Please design the landing for our rocking axle, one on each main beam, 40 a year.

The beam is 80 mm wide, its centre line 245 mm from the pivot. Its corners are rounded to 10 mm, which leaves the top flat over 60 mm. Datum: the beam's top and the axle's centre line. Two fixed lugs stand across the beam with 215 mm between their inner faces; something has to hold that distance while they are welded. Between them swing the rocker's two webs, at 80 to 100 mm either side of the centre line. They end 280 mm from the pivot, and their lower edges are 21.5 mm above the beam.

A rubber buffer, 30 mm across and 20 mm high with an M8 stud 10 mm long, goes under one web, in a recess whose ceiling is 39.5 mm above the beam. It should touch at 1° of tilt. Beyond that the webs must land on steel, with up to 44 kN between them.

A plain block does all three jobs: spacer, buffer seat and landing. The height comes from the buffer. Its outer edge is 260 mm from the pivot, where 1° of tilt brings the recess down by 4.5 mm. Taking 20 mm of buffer and 4.5 mm of gap from 39.5 mm leaves a plate 15 mm thick. The webs are then 6.5 mm above it, so they land once the rubber has given about 1.5 mm.

The length is 215 mm, which sets the lugs' distance directly. The width is 76 mm, so the plate reaches 283 mm from the pivot and the web's end corner at 280 mm comes down on it.

It is laser cut from S355 and welded to the beam along both long edges. These stand 8 mm out over the beam's rounded corners and 4 mm clear of them, and the weld must fill that groove: the webs land about 33 mm from the beam's centre line, 3 mm past its flat. One M8 thread, 90 mm from the middle, puts the buffer under the centre of its web. It goes right through, and the 10 mm stud fits inside the thickness.

CAD program (FreeCAD, mm):

```python
"""Rocker stop."""

import FreeCAD as App
import Part
from FreeCAD import Vector

WHEEL_X = 700
WEB_X = 80
ROCKER_WEB_T = 20
BUSH_FLANGE = 5
SHIM_T = 2
LUG_X = WEB_X + ROCKER_WEB_T + BUSH_FLANGE + SHIM_T + 0.5
BUFFER_X = WEB_X + ROCKER_WEB_T / 2 - WHEEL_X
ROCKER_STOP_W, ROCKER_STOP_T = 76, 15  # a plate on each beam; it spaces the lugs and carries a buffer

stop = Part.makeBox(2 * LUG_X, ROCKER_STOP_W, ROCKER_STOP_T, Vector(-LUG_X, -ROCKER_STOP_W / 2, 0))
hole = Part.makeCylinder(8 / 2, ROCKER_STOP_T + 2, Vector(BUFFER_X + WHEEL_X, 0, -1))
stop = stop.cut(hole)

result = stop
Part.show(result)
```
